We need the moving flap of a drone's right tail surface, 20 a year.

Take the hinge line as datum, w = 0 at the inboard end. The opening in the fixed panel leaves room for a flap about 263.6 long with a gap of 0.7 at each end. The panel's cove is round, with a radius of 7.2 inboard and 7.0 outboard. The trailing edge lies about 43 behind the hinge and is 1 thick.

A 2 mm steel wire is the hinge pin. It runs the whole length and is drawn out for service. Bushes of 3.5 outside diameter and 3 long are available for it. The servo's pushrod works a flat metal horn, 3 thick, whose root reaches from 3 to 20 aft of the hinge at w = 33.6. Its ball sits 22 below the hinge.

The flap swings ±20 degrees in air at 40 m/s. That makes about 0.15 N m, but a jammed flap sees the servo's full 1 N m. Rain and frost occur.

At the tail every gram counts, so the flap is a hollow shell of sintered PA12 with 0.9 mm of skin. A round nose centred on the hinge keeps the gap to the cove at 0.7 mm through the whole swing, as long as the flap is straight. At full throw and 40 m/s about 10 N of air load bows it by some 1.2 mm between its end bushes, and the middle of the nose may then brush the cove's lip. That costs the servo less than 0.01 N m.

The servo's 1 N m enters at one spot, near the inboard end. There I leave an 8 mm thick solid rib, with a slot 3.2 wide into which the horn is bonded. Outboard of it three 1 mm ribs hold the long skins apart, while the short inboard bay needs none.

The end walls are 4 mm thick, enough to seat the 3 mm bushes. Between them a thin tube leads the wire from bush to bush, so that it can be pushed in blind. Its bore is 2.6 mm, so only the bushes touch the wire until the air bows the flap by more than 0.3 mm. A 4.5 mm hole through the end walls and the thin ribs lets the powder out, while the horn's rib stays closed. Left open, the holes would also let rain in, and since the flap slopes down outboard, the inboard bay could hold some 2.5 g of it against the horn's rib. So once the powder is out, I have both 4.5 mm holes in the end walls filled with silicone, flush with the ends, to keep the 0.7 mm gaps free. The two plugs add 0.13 g.

The model, in build123d:

```python
"""Right tail flap, in the aircraft's frame: x to the left, y aft, z up.

The inboard end of its hinge line, w = 0, lies at x = -92, y = 735.6, z = 38.2. It is drawn as the left flap and mirrored at the end.
"""

import functools
import math
from build123d import *

FOOT_T = 8
GLUE_GAP = 0.2
TAIL = [(75, 614, 33, 778, 23, 3, 7, 0), (368, 616, 3, 784, 22, 3, 4, 0)]
EDGE_T = 1
RIB_T = 1
END_RIB_T = 2
FLAP_RIBS = (0, 3)
FLAP_VENT_AT = (6, 0)
FLAP_PLAN = (92, 354, 0.74, 121, 686)
FLAP_WIRE = (12, 44)
GUIDE_D = 4.4
ARM_L = 22
WIRE_D = 2
WIRE_PLAY = 0.6
FLAP_GAP = 0.7
FLAP_SKIN = 0.9
BUSH = (3.5, 2.04, 3)
HORN_T = 3
SERVO_BOX = (30, 10, 35)
SERVO_LUGS = [(-18.5, 14), (18.5, 14), (0, 46)]
LID_W = 46
LID_SPAN = (-1, 51)
LID_T = 1
BALL_L = 5
HORN_OUTLINE = [(-3, -ARM_L + 1.8), (3, -6), (3, 0), (20, 0), (20, -5), (2.6, -ARM_L - 2.3)]
UP = Vector(0, 0, 1)
STANDING = (Align.CENTER, Align.CENTER, Align.MIN)
ADD = Mode.ADD
CUT = Mode.SUBTRACT


def sin(degrees):
    return math.sin(math.radians(degrees))


def cos(degrees):
    return math.cos(math.radians(degrees))


def foil_lines(row, share):
    """Height of the mean line and half the thickness, at a share of the chord."""
    thick, camber, rise = row[4:7]
    form = 0.2969 * math.sqrt(share) - 0.126 * share - 0.3516 * share ** 2 + 0.2843 * share ** 3 - 0.1036 * share ** 4  # NACA four-digit
    return rise * share + camber * 6.25 * share * (1 - share) / (1 + 1.25 * share), 5 * thick * form + EDGE_T / 2 * share


def row_at(rows, x):
    t = (x - rows[0][0]) / (rows[1][0] - rows[0][0])
    return [a + (b - a) * t for a, b in zip(*rows)]


def on_chord(rows, x, share, side=0):
    """The point on the mean line (0), the upper (1) or the lower skin (-1) of a straight panel."""
    row = row_at(rows, x)
    mean, half = foil_lines(row, share)
    return Vector(x, row[1] + share * (row[3] - row[1]), row[2] + mean + side * half)


def under(rows, x, y):
    row = row_at(rows, x)
    return on_chord(rows, x, (y - row[1]) / (row[3] - row[1]), -1)


def spanwise(origin, way):
    """A frame with z along a spar or hinge, x aft and y up."""
    return Plane(origin, UP.cross(way), way)


class Control:
    """Hinge line, servo bay and parallel linkage of a flap on a straight panel, in frames with x aft, y up and z outboard."""

    def __init__(self, rows, start, end, share, arm_x, arm_y, reach):
        first, last = (on_chord(rows, x, share) for x in (start, end))
        self.hinge, self.length = spanwise(first, last - first), (last - first).length
        self.radii = [foil_lines(row_at(rows, x), share)[1] for x in (start, end)]
        self.edge = [self.hinge.to_local_coords(on_chord(rows, x, 1)) for x in (start, end)]
        foot = self.hinge.to_local_coords(under(rows, arm_x, arm_y))
        corners = [self.hinge.from_local_coords(foot + (u, 0, w)) for u in (-LID_W / 2, LID_W / 2) for w in LID_SPAN]
        a, b, c, d = (under(rows, p.X, p.Y).Z - p.Z for p in corners)
        shaft = foot + (0, max(a + c, b + d) / 2 + LID_T + SERVO_BOX[1] / 2, 0)
        self.frame, self.horn_at, self.rod_length = self.hinge.location, shaft.Z + (BALL_L + HORN_T) / 2, math.hypot(shaft.X, shaft.Y)
        self.arm = self.frame * Pos(shaft)
        self.servo = self.arm * Rot(0, 0, math.degrees(math.atan((c + d - a - b) / 2 / LID_W)))
        self.lid = self.servo * Pos(0, -SERVO_BOX[1] / 2, 0) * Rot(90, 0, 0)
        self.lid_screws = [self.lid * Pos(u, w, LID_T) for u, w in SERVO_LUGS]
        self.horn = self.frame * Pos(0, 0, self.horn_at)
        self.balls = [self.arm * Pos(0, -ARM_L, 0), self.frame * Pos(0, -ARM_L, shaft.Z)]
        self.ball_screws = [ball * Pos(0, 0, -BALL_L / 2) * Rot(180, 0, 0) for ball in self.balls]
        self.rod = self.balls[0] * Rot(0, 0, math.degrees(math.atan2(-shaft.Y, -shaft.X)))
        self.wire, self.wire_length = self.frame * Pos(0, 0, -reach[0]), round(self.length) + sum(reach)
        self.flap_bushes = [self.frame * Pos(0, 0, w) for w in (0, self.length - BUSH[2])]
        self.cove_bushes = [self.frame * Pos(0, 0, w) for w in (-FLAP_GAP - BUSH[2], self.length + FLAP_GAP)]
        self.wire_way = 1 if reach[1] > reach[0] else -1
        self.grip = self.wire * (Pos(0, 0, self.wire_length) if self.wire_way > 0 else Rot(180, 0, 0))

    def radius(self, w):
        return self.radii[0] + (self.radii[1] - self.radii[0]) * w / self.length

    def section(self, w, inset=0):
        """The flap's round nose and straight flanks, or the room inside them."""
        tip = self.edge[0] + (self.edge[1] - self.edge[0]) * ((w - self.edge[0].Z) / (self.edge[1].Z - self.edge[0].Z))
        chord = math.hypot(tip.X, tip.Y)
        taper = math.degrees(math.asin((self.radius(w) - EDGE_T / 2) / chord))
        r = self.radius(w) - inset
        with BuildSketch(self.hinge.offset(w)) as sketch:
            with BuildLine():
                nose = ThreePointArc((r * sin(taper), r * cos(taper)), (-r, 0), (r * sin(taper), -r * cos(taper)))
                reach = (r - EDGE_T / 2) / sin(taper)
                Polyline(nose @ 0, (reach, EDGE_T / 2), (reach, -EDGE_T / 2), nose @ 1)
            add(make_face(mode=Mode.PRIVATE).rotate(Axis.Z, math.degrees(math.atan2(tip.Y, tip.X))))
        return sketch.sketch.face().outer_wire()

    def cove(self, w):
        """What the panel gives up to the flap."""
        r, lip = self.radius(w) + FLAP_GAP, -0.65 * self.radius(w)
        with BuildSketch(self.hinge.offset(w)) as sketch:
            with BuildLine():
                nose = ThreePointArc((lip, math.sqrt(r * r - lip * lip)), (-r, 0), (lip, -math.sqrt(r * r - lip * lip)))
                Polyline(nose @ 0, (lip, 25), (100, 25), (100, -25), (lip, -25), nose @ 1)
            make_face()
        return sketch.sketch.face().outer_wire()


FLAP = Control(TAIL, *FLAP_PLAN, FLAP_WIRE)


def round_on(places, d, start, end, mode=ADD):
    """A boss or a bore along the z of each place."""
    with Locations(*(place * Pos(0, 0, start) for place in places)):
        Cylinder(d / 2, end - start, align=STANDING, mode=mode)


def square_on(places, x, y, z, mode=ADD):
    """A pad or a pocket between limits, in the frame of each place."""
    with Locations(*(place * Pos(x[0], y[0], z[0]) for place in places)):
        Box(x[1] - x[0], y[1] - y[0], z[1] - z[0], align=Align.MIN, mode=mode)


def wide(size):
    return -size / 2, size / 2


def bays(start, end, ribs, rib_t, end_t):
    """From and to of each room between two end walls and the ribs."""
    faces = [start + end_t, *(rib + side * rib_t / 2 for rib in ribs for side in (-1, 1)), end - end_t]
    return list(zip(faces[::2], faces[1::2]))


def flap(control, ribs):
    horn_rib = (control.horn_at - 4, control.horn_at + 4)
    with BuildPart() as surface:
        add(Solid.make_loft([control.section(w) for w in (0, control.length)], ruled=True))
        for start, end, count in ((END_RIB_T, horn_rib[0] + END_RIB_T, ribs[0]), (horn_rib[1] - END_RIB_T, control.length - END_RIB_T, ribs[1])):
            for bay in bays(start, end, [start + (end - start) * k / (count + 1) for k in range(1, count + 1)], RIB_T, END_RIB_T):
                add(Solid.make_loft([control.section(w, FLAP_SKIN) for w in bay], ruled=True), mode=CUT)
        round_on([control.frame], GUIDE_D, 1, control.length - 1)  # leads the wire from bush to bush
        for start, end in ((-1, horn_rib[0] - 1), (horn_rib[1] + 1, control.length + 1)):
            round_on([control.frame * Pos(*FLAP_VENT_AT)], 4.5, start, end, CUT)  # lets the powder out; silicone then closes both end walls against rain
        round_on([control.frame], WIRE_D + WIRE_PLAY, -1, control.length + 1, CUT)
        round_on(control.flap_bushes, BUSH[0] + 0.1, 0, BUSH[2], CUT)
        square_on([control.horn], (HORN_OUTLINE[2][0] - 0.1, HORN_OUTLINE[3][0] + 0.1), (-12, 0), wide(HORN_T + GLUE_GAP), CUT)
        square_on([control.horn], (0, 4), (-12, -5), wide(HORN_T + GLUE_GAP), CUT)
    return surface.part


@functools.cache
def make_left_tail_flap():
    return flap(FLAP, FLAP_RIBS)


def foot(size):
    with BuildPart() as sole:
        with BuildSketch():
            SlotOverall(*size[1:], rotation=90)
        extrude(amount=FOOT_T)
    return sole.part


piece = make_left_tail_flap()

with BuildPart() as twin:
    add(piece)
    mirror(about=Plane.YZ, mode=Mode.REPLACE)

result = twin.part
```
